We need a case for a wire feeder on a welding robot's arm. The wire runs lengthwise, 56 mm above the case's lower edge. A 2 mm floor plate, 142 mm wide with upturned edges, closes the bottom and holds the case by four M4 screws, 11 mm up. Three live fittings, with hexagons 23 mm over their corners, pass the end walls untouched: one at the rear on the wire's line, two at the front, one on that line and one 28 mm below it and 21 mm nearer the door. Four M16 panel fittings and two keypads also sit in the walls. The pressure knobs inside reach 85 mm above the wire. To thread wire, a hinged door must open the front and part of the roof; it turns on two 3 mm pins above the roof. Spatter falls on it. 150 a year, with a simple mould.

Live parts inside and spatter outside ask for an insulating, flame-retardant shell, so I take PC-ABS V0, moulded with 3 mm walls, which thin to 2.4 mm on the roof's two steep slopes.

The case is one open-bottomed hood, 254 × 148 mm at its foot, and rises to 96 mm above the wire. All walls lean by 1° and leave the mould upward. The door's opening cuts front and roof together and widens upward by 4° a side, so the mould's halves shut on each other there and no slide is needed. The round holes in the walls are drilled afterwards for the same reason.

Holes of 25 mm clear the live hexagons by about 1 mm all round. The panel fittings get 16.5 mm holes. Four lugs on the roof carry the hinge pins, in holes 0.03 mm under size that hold them. The lugs rise 8.5 mm above the roof, and upright sides would drag in the mould, so each side leans in by 1° too, which takes 0.15 mm off it between roof and top. The roof's edges are bevelled.

The model, in FreeCAD:

```python
"""Feeder case. The wire runs along x through the origin, 56 above the case's lower edge; the door's front looks along -y."""

import math
import FreeCAD as App
import Part
from FreeCAD import Vector


def turn_about(axis, angle):
    return App.Placement(Vector(0, 0, 0), App.Rotation(axis, angle))


def up(x=0, y=0, z=0):
    return App.Placement(Vector(x, y, z), App.Rotation())


def near(x=0, y=0, z=0):
    """A place that looks along -y; its own x and y lie along x and z."""
    return App.Placement(Vector(x, y, z), App.Rotation(Vector(1, 0, 0), 90))


def far(x=0, y=0, z=0):
    return App.Placement(Vector(x, y, z), App.Rotation(Vector(1, 0, 0), -90))


def ahead(x=0, y=0, z=0):
    """A place that looks along +x; its own x and y lie along y and z."""
    return App.Placement(Vector(x, y, z), App.Rotation(Vector(1, 1, 1), 120))


def behind(x=0, y=0, z=0):
    return ahead(x, y, z) * turn_about(Vector(0, 1, 0), 180)


def leaning(height, along=0, way=1):
    """From the foot of a moulded wall to a place on it; the wall rises along the place's y, or against it."""
    return turn_about(Vector(1, 0, 0), -way * MOULD_DRAFT) * up(along, way * height)


CLEARANCE = {2.5: 2.9, 3: 3.4, 3.5: 4, 4: 4.5, 5: 5.5, 6: 6.6, 8: 9, 10: 11}
MOULD_DRAFT, SHUT_OFF, SHELL = 1, 4, 3  # of the plastic covers; an edge leans more where the mould's halves shut on each other
LEAN = math.tan(math.radians(MOULD_DRAFT))
PIN_FIT = 0.03
FITTING_HOLE = 16.5
FEEDER_REAR = -136
FEEDER_FRONT = 118
FEEDER_NEAR = -56
FEEDER_FAR = 92
FEEDER_FLOOR = -56
FEEDER_PLAN = [(FEEDER_REAR, -40, 4), (-100, FEEDER_NEAR, 6), (84, FEEDER_NEAR, 6), (FEEDER_FRONT, -40, 4), (FEEDER_FRONT, 76, 4), (84, FEEDER_FAR, 6), (-100, FEEDER_FAR, 6), (FEEDER_REAR, 76, 4)]
FEEDER_TOP = [(-140, 16, 64, 16), (-100, 0, 72, 18), (-66, 0, 96, 26), (56, 0, 96, 26), (84, 0, 76, 18), (122, 16, 68, 16)]  # x, waist, height and bevel of its roof
DOOR_X = (-87, 69)
DOOR_SILL = -33
DOOR_BACK = 17
DOOR_AXIS, KNUCKLE_R, HINGE_X, KNUCKLE_WIDTH, HINGE_PLAY, HINGE_PIN = (31, FEEDER_TOP[2][2] + 4.5), 4, (-44, 34), 3.4, 0.3, (3, 10)  # two hinges on the roof
HINGE_PINS = [ahead(x + side * HINGE_PIN[1] / 2, *DOOR_AXIS) * turn_about(Vector(0, 1, 0), turn) for x, side, turn in zip(HINGE_X, (-1, 1), (180, 0))]
KEYPADS = [near(x, -48, FEEDER_FLOOR) * turn_about(Vector(0, 1, 0), math.degrees(math.atan2(16, run)) - 180 * (run < 0)) * leaning(70) for x, run in ((-118, -36), (101, 34))]
KEYPAD_HOLE = 5  # for its tail
FEEDER_SIDE_SCREWS = [wall * leaning(11, x, way) for wall, way in ((near(0, FEEDER_NEAR, FEEDER_FLOOR), 1), (far(0, FEEDER_FAR, FEEDER_FLOOR), -1)) for x in (-56, 66)]
REAR_FITTINGS = [behind(FEEDER_REAR, y, FEEDER_FLOOR) * leaning(z - FEEDER_FLOOR) for y, z in ((0, 38), (44, 20), (44, -20))]  # gas, user cable, control
SENSOR_SOCKET = ahead(FEEDER_FRONT, 20, FEEDER_FLOOR) * leaning(34 - FEEDER_FLOOR)
LIVE_HOLE = 25
INLET_X = FEEDER_REAR + 5
OUTLET_X = FEEDER_FRONT - 5
WIRE_INLET, TORCH_CONNECTOR, WELD_INLET = behind(INLET_X), ahead(OUTLET_X), ahead(OUTLET_X, -21, -28)
LIVE_FITTINGS = [WIRE_INLET, TORCH_CONNECTOR, WELD_INLET]


def outline(points, inset=0.0):
    """The wire through counterclockwise corners (x, y) or (x, y, radius), with every side moved inward by inset."""
    spots = [Vector(p[0], p[1], 0) for p in points]
    runs = []
    for k, spot in enumerate(spots):
        coming = (spot - spots[k - 1]).normalize()
        going = (spots[(k + 1) % len(spots)] - spot).normalize()
        turn = coming.getAngle(going)
        along = coming + going
        middle = Vector(-along.y, along.x, 0).normalize()
        here = spot + middle * (inset / math.cos(turn / 2))
        radius = max(points[k][2] - inset, 0.5) if len(points[k]) > 2 else 0
        back = radius * math.tan(turn / 2)
        runs.append((here - coming * back, here + middle * (radius / math.cos(turn / 2) - radius), here + going * back))
    edges = []
    for (start, crest, end), following in zip(runs, runs[1:] + runs[:1]):
        if (end - start).Length > 1e-6:
            edges.append(Part.Arc(start, crest, end).toShape())
        if (following[0] - end).Length > 1e-6:
            edges.append(Part.LineSegment(end, following[0]).toShape())
    return Part.Wire(edges)


def oblong(width, height, x=0, y=0):
    return [(x + i * width / 2, y + j * height / 2) for i, j in ((-1, -1), (1, -1), (1, 1), (-1, 1))]


def prism(points, place, depth, draft=0):
    """An outline on place, drawn along its z, with draft."""
    if draft:
        lean = depth * math.tan(math.radians(draft))
        solid = Part.makeLoft([outline(points), outline(points, lean).translated(Vector(0, 0, depth))], True, True)
    else:
        solid = Part.Face(outline(points)).extrude(Vector(0, 0, depth))
    return solid.transformed(place.toMatrix())


def drafted(points, floor, depth, inset=0):
    """A moulded wall's outside, or with inset its inside."""
    return Part.makeLoft([outline(points, inset + z * LEAN).translated(Vector(0, 0, floor + z)) for z in (0, depth)], True, True)


def rounded(solid, radius, rim):
    """A moulding's form with its creases rounded, but for those at the height of its rim."""
    faces, creases = solid.Faces, []
    for edge in solid.Edges:
        middle = edge.valueAt(edge.getParameterByLength(edge.Length / 2))
        beside = [face for face in faces if any(edge.isSame(other) for other in face.Edges)]
        a, b = [face.normalAt(*face.Surface.parameter(middle)) for face in beside]
        if math.degrees(a.getAngle(b)) > 40 and abs(middle.z - rim) > 0.1:
            creases.append(edge)
    return solid.makeFillet(radius, creases)


def holes(places, d, depth, above=1):
    """Flat-bottomed holes that go depth below each place and start above it."""
    return [Part.makeCylinder(d / 2, depth + above, place.multVec(Vector(0, 0, -depth)), place.Rotation.multVec(Vector(0, 0, 1))) for place in places]


def faceted(*sections):
    """A solid with straight edges between outlines, each (place, corners)."""
    return Part.makeLoft([outline(corners).transformed(place.toMatrix()) for place, corners in sections], True, True)


def bevelled(x0, x1, y0, y1, low, high):
    """An oblong with its lower and its upper corners cut off."""
    return [(x0 + low, y0), (x1 - low, y0), (x1, y0 + low), (x1, y1 - high), (x1 - high, y1), (x0 + high, y1), (x0, y1 - high), (x0, y0 + low)]


def feeder_skin(inset=0):
    """The case's outside, or with inset the room in it."""
    walls = drafted(FEEDER_PLAN, FEEDER_FLOOR, 160, inset)
    roof = faceted(*[(ahead(x), bevelled(FEEDER_NEAR + waist + inset - 3, FEEDER_FAR - waist - inset + 3, -70, top - inset, 2, bevel - 0.6 * inset)) for x, waist, top, bevel in FEEDER_TOP])
    skin = walls.common(roof).Solids[0]
    return rounded(skin, 0.3 * SHELL, FEEDER_FLOOR) if inset else skin


def door_opening():
    return prism(oblong(DOOR_X[1] - DOOR_X[0], DOOR_BACK + 80, sum(DOOR_X) / 2, (DOOR_BACK - 80) / 2), up(z=DOOR_SILL), 140, -SHUT_OFF)


def hinge_lugs():
    """Two on the roof beside each of the door's knuckles. Their sides lean in, to leave the mould."""
    (y, z), foot, width = DOOR_AXIS, FEEDER_TOP[2][2] - 1, (HINGE_PIN[1] - KNUCKLE_WIDTH) / 2 - HINGE_PLAY
    side = [(y - KNUCKLE_R, foot), (y + KNUCKLE_R + 3, foot), (y + KNUCKLE_R - 0.5, z + KNUCKLE_R, 4), (y - KNUCKLE_R + 0.2, z + KNUCKLE_R, 3.5)]
    lugs = []
    for x in HINGE_X:
        for way in (-1, 1):
            block = prism(oblong(width, 30, x + way * (HINGE_PIN[1] - width) / 2, y), up(z=foot), 12, MOULD_DRAFT)
            lugs.append(prism(side, ahead(x - HINGE_PIN[1]), 2 * HINGE_PIN[1]).common(block))
    return lugs


case = feeder_skin()
case = case.cut(feeder_skin(SHELL)).cut(door_opening())
case = case.fuse(hinge_lugs())
case = case.cut(
    holes(HINGE_PINS, HINGE_PIN[0] - PIN_FIT, HINGE_PIN[1])
    + holes(FEEDER_SIDE_SCREWS, CLEARANCE[4], SHELL + 0.01)
    + holes([*REAR_FITTINGS, SENSOR_SOCKET], FITTING_HOLE, SHELL + 1)
    + holes(LIVE_FITTINGS, LIVE_HOLE, 0, above=6)
    + holes(KEYPADS, KEYPAD_HOLE, SHELL + 1)
)

result = case
Part.show(result)
```
